Shut a ball nut into its aluminium housing so that it can shift sideways by 0.25 mm but has only about 0.01 mm of play along the screw. Distances run outward from the nut's end face, in mm.

That face is flat from 22 to 27 across; inside it sits a loose plastic wiper, 22 across, which must not come out. The housing's bore is 28.5 next to the nut, and it has an M30x1 thread from 1.5 to its mouth at 11. An elastic stop strikes the housing's rim there and must not touch this part. A 15 mm screw turns through the middle. The nut is steel, 44 long, and its far end rests on a shoulder of the housing. Thrust is 650 N either way, reversing at every stroke. Assembly is by hand, from the open end, and the setting has to last, from -10 to 60 °C. 1,500 a year.

The thread itself sets the play: run up to the nut and turned back 4 degrees, a 1 mm pitch leaves 0.011 mm. Thread lock keeps it there.

In an aluminium housing that play holds only near the temperature at which it was set. Over the 47 mm from the housing's shoulder to the ring's thread, aluminium moves about 0.00056 mm per degree more than steel. Set at 20 °C, the play is gone at 0 °C; at -10 °C it is 0.006 mm short, so the nut is clamped and cannot shift sideways, and at 60 °C it has grown to 0.034 mm. No setting of the ring cures this: from -10 to 60 °C the play changes by 0.039 mm, wherever it starts.

The need is therefore missed, and the choice is the lead engineer's, since either way out departs from the brief. A steel housing moves with the nut and keeps the 0.011 mm, at nearly three times the housing's weight; the ring's sizes and the 4 degrees then stand. If the housing stays aluminium, turning the ring back 7 degrees leaves 0.019 mm at 20 °C: the nut is still free at -10 °C, with 0.003 mm, but has 0.042 mm at 60 °C. If the 0.01 mm has to hold at every temperature, only the steel housing will do.

The ring is turned in 11SMnPb30 from the bar, with nose and thread in one chucking so that the bearing face runs true to the thread. The nose is 27.5 mm across and 3 long, and passes into the 28.5 mm bore to reach the nut. The M30x1 part is 6 mm long. At 9 mm in all, the ring stays 2 mm below the housing's rim, clear of the stop.

The 17.5 mm bore clears the screw by 1.25 mm and still overlaps the wiper. Four 3 mm holes on a 23 mm circle take a pin spanner. Contact on the nut is about 188 mm², or 3.5 MPa at 650 N.

The model, in CadQuery:

```python
"""Nut ring. Shuts the ball nut in: a pin spanner runs it up to the nut and 4 degrees back, and thread lock sets it there."""

from math import radians, tan
import cadquery as cq

JIG_POINT = 118  # the angle at a hole's floor
NUT_RING_D, NUT_RING_L, NUT_RING_NOSE_D, NUT_RING_NOSE_L, NUT_RING_BORE = 30, 9, 27.5, 3, 17.5
NUT_RING_PINS, NUT_RING_PIN_CIRCLE, NUT_RING_PIN_D, NUT_RING_PIN_DEPTH = 4, 23, 3, 4


def point_length(d, angle):
    return d / 2 / tan(radians(angle / 2))


def spun(outline):
    """A solid of revolution about z, from (radius, z) corners."""
    return cq.Workplane("XZ").polyline(outline).close().revolve(360, (0, 0, 0), (0, 1, 0))


RING_EDGE = 0.7  # chamfer at both ends of a fine thread


def nut_ring_outline():
    """Its outside in (radius, z), from the nose to the face with the pin holes."""
    r, nose = NUT_RING_D / 2, NUT_RING_NOSE_D / 2
    return [
        (nose - 0.3, 0),
        (nose, 0.3),
        (nose, NUT_RING_NOSE_L),
        (r - RING_EDGE, NUT_RING_NOSE_L),
        (r, NUT_RING_NOSE_L + RING_EDGE),
        (r, NUT_RING_L - RING_EDGE),
        (r - RING_EDGE, NUT_RING_L),
    ]


def nut_ring_pins():
    """The room that the pin holes take."""
    r = NUT_RING_PIN_D / 2
    tip = -NUT_RING_PIN_DEPTH - point_length(NUT_RING_PIN_D, JIG_POINT)
    pin = spun([(0, 0), (r, 0), (r, -NUT_RING_PIN_DEPTH), (0, tip)]).val()
    return (
        cq.Workplane("XY", origin=(0, 0, NUT_RING_L))
        .polarArray(NUT_RING_PIN_CIRCLE / 2, 0, 360, NUT_RING_PINS)
        .eachpoint(lambda loc: pin.moved(loc), useLocalCoordinates=True)
    )


ring = spun([(NUT_RING_BORE / 2, 0), *nut_ring_outline(), (NUT_RING_BORE / 2, NUT_RING_L)])

result = ring.cut(nut_ring_pins())
```
